This piece holds the front bearings of a router spindle on its aluminium housing. Datum: the housing's front face, z forward.

- Housing: 77 x 93 face, register 67 H6, 7 deep; M5 threads 12.5 deep at x ±15, y ±35. Cooling air leaves four ducts in its corners (x 21 to 36; y 16 to 38.5 above, 16 to 43 below). Keep 600 mm² open.
- Bearings: two 7005, 47 outside, outer-ring shoulder 41, with a spacer; the pack runs from z -3 to 37.
- Bearing cap behind: pushes the pack forward, six M4 on a 56 circle.
- Locknut in front: turns at 24,000 rpm; diameters 40.4 (to z 41.5) and 48 (to z 45.5), then a 52 slinger. Dust must not get past it.

The cutter pushes 300 N sideways at z 96 and 300 N along the axis. 4,000 a year.

The side load acts far in front, so the bore must be stiff and keep its size when warm. Steel C45 grows like the bearing rings; aluminium would let them loose. Forging gives flange and nose in one blank, with 3 degrees of draft.

The 47 H6 bore is ground, and is cut in one chucking with the 67 spigot and the flange face, so the bearings line up with the housing. It ends at z 37 in a shoulder of 41 bore, with a 2 mm relief for the wheel. The nose is 64 across, which leaves 8.5 mm of wall.

Two steps, 41 and 48.6, surround the locknut with 0.3 mm of radial clearance: a labyrinth that does not rub.

The flange is a cross, 14 thick. Its arms carry the M5 screws, sunk 8 deep, and the notches between them leave 830 mm² for the air. The spigot is 5 long, and its end face takes the cap's six threads.

CAD program (FreeCAD, mm):

```python
"""Front bearing seat."""

import math

import FreeCAD as App
import Part
from FreeCAD import Vector

PITCH = {3: 0.5, 4: 0.7, 5: 0.8, 6: 1}  # ISO metric coarse
CLEAR = {3: 3.4, 4: 4.5, 5: 5.5}  # clearance holes
BREAK = 0.5  # chamfer on turned edges
RELIEF_W = 2
RELIEF_H = 0.3
LENGTH = 197
REGISTER = 67
SEAT_SCREWS = [(x, y) for x in (-15, 15) for y in (-35, 35)]
F_OUTER, F_OD = 41, 47  # 7005
NOSE_D, NOSE_L = 64, 45
FLANGE_T, SIDE_LOBE, FORGE_DRAFT = 14, (72, 51), 3
TOP_LOBE, LOBE_R, SEAT_SINK = (44, 84), 7, (9.5, 8)  # carries the counterbored screws
SPIGOT_L, SPIGOT_FIT, LIP = 5, 0.01, 4  # added to the register's 67; with js6 about that size the spigot is k6
MAZE_D = 48.6
MAZE_L = 4
PAIR_END = LENGTH + NOSE_L - MAZE_L - LIP
CAP_SCREWS, CAP_CIRCLE, CAP_DEPTH = 6, 56, 8  # tightened evenly to 1 N m


def rod(d, start, end):
    """A cylinder along z between two heights."""
    return Part.makeCylinder(d / 2, end - start, Vector(0, 0, start))


def turned(outline):
    """Revolves an outline of (diameter, z) about z."""
    points = [Vector(d / 2, 0, z) for d, z in outline]
    half = Part.Face(Part.makePolygon(points + points[:1]))
    return half.revolve(Vector(0, 0, 0), Vector(0, 0, 1), 360)


def tapped(d, depth, x, y, z):
    """Blind metric holes, drilled two pitches past the thread."""
    return [rod(d, z, z + depth).translated(Vector(x, y, 0)),
            rod(d - PITCH[d], z, z + depth + 2 * PITCH[d]).translated(Vector(x, y, 0))]


def cross(inset, z):
    """The flange's outline at a height, drawn in by an inset."""
    sx, sy = (size / 2 - inset for size in SIDE_LOBE)
    tx, ty = (size / 2 - inset for size in TOP_LOBE)
    side, top, notch = LOBE_R / 2 - inset, LOBE_R - inset, LOBE_R + inset
    corners = [(sx, -sy, side), (sx, sy, side), (tx, sy, notch), (tx, ty, top),
               (-tx, ty, top), (-tx, sy, notch), (-sx, sy, side), (-sx, -sy, side),
               (-tx, -sy, notch), (-tx, -ty, top), (tx, -ty, top), (tx, -sy, notch)]
    points = [Vector(x, y, z) for x, y, r in corners]
    arcs = []
    for i, (x, y, r) in enumerate(corners):
        corner = points[i]
        start = corner + (points[i - 1] - corner).normalize() * r
        end = corner + (points[(i + 1) % len(points)] - corner).normalize() * r
        centre = start + end - corner
        middle = centre + (corner - centre).normalize() * r
        arcs.append((start, middle, end))
    edges = []
    for i, (start, middle, end) in enumerate(arcs):
        edges.append(Part.Arc(start, middle, end).toShape())
        edges.append(Part.LineSegment(end, arcs[(i + 1) % len(arcs)][0]).toShape())
    return Part.Wire(edges)


def flange_form():
    """A forged cross; the air leaves the ducts through its notches, 830 mm2 in all."""
    inset = FLANGE_T * math.tan(math.radians(FORGE_DRAFT))
    flange = Part.makeLoft([cross(0, 0), cross(inset, FLANGE_T)], True, True)
    rim = [e for e in flange.Edges if e.CenterOfMass.z > FLANGE_T - 0.01]
    return flange.makeFillet(1.5, rim)


spigot, floor = REGISTER + SPIGOT_FIT, PAIR_END - LENGTH
body = turned([(0, -SPIGOT_L), (spigot - 2 * BREAK, -SPIGOT_L), (spigot, BREAK - SPIGOT_L), (spigot, 0), (NOSE_D, 0),
               (NOSE_D, NOSE_L - BREAK), (NOSE_D - 2 * BREAK, NOSE_L), (0, NOSE_L)])
seat = flange_form().fuse(body).removeSplitter()
bore = turned([(0, -SPIGOT_L), (F_OD + 2 * BREAK, -SPIGOT_L), (F_OD, BREAK - SPIGOT_L), (F_OD, floor), (F_OUTER, floor),
               (F_OUTER, floor + LIP), (MAZE_D, floor + LIP), (MAZE_D, NOSE_L), (0, NOSE_L)])
seat = seat.cut(bore)
seat = seat.cut(rod(F_OD + 2 * RELIEF_H, floor - RELIEF_W, floor))

for x, y in SEAT_SCREWS:
    seat = seat.cut(rod(CLEAR[5], -1, FLANGE_T).translated(Vector(x, y, 0)))
    seat = seat.cut(rod(SEAT_SINK[0], FLANGE_T - SEAT_SINK[1], FLANGE_T).translated(Vector(x, y, 0)))

for i in range(CAP_SCREWS):
    angle = 2 * math.pi * i / CAP_SCREWS
    x, y = CAP_CIRCLE / 2 * math.cos(angle), CAP_CIRCLE / 2 * math.sin(angle)
    for hole in tapped(4, CAP_DEPTH, x, y, -SPIGOT_L):
        seat = seat.cut(hole)

result = seat.removeSplitter()
Part.show(result)
```
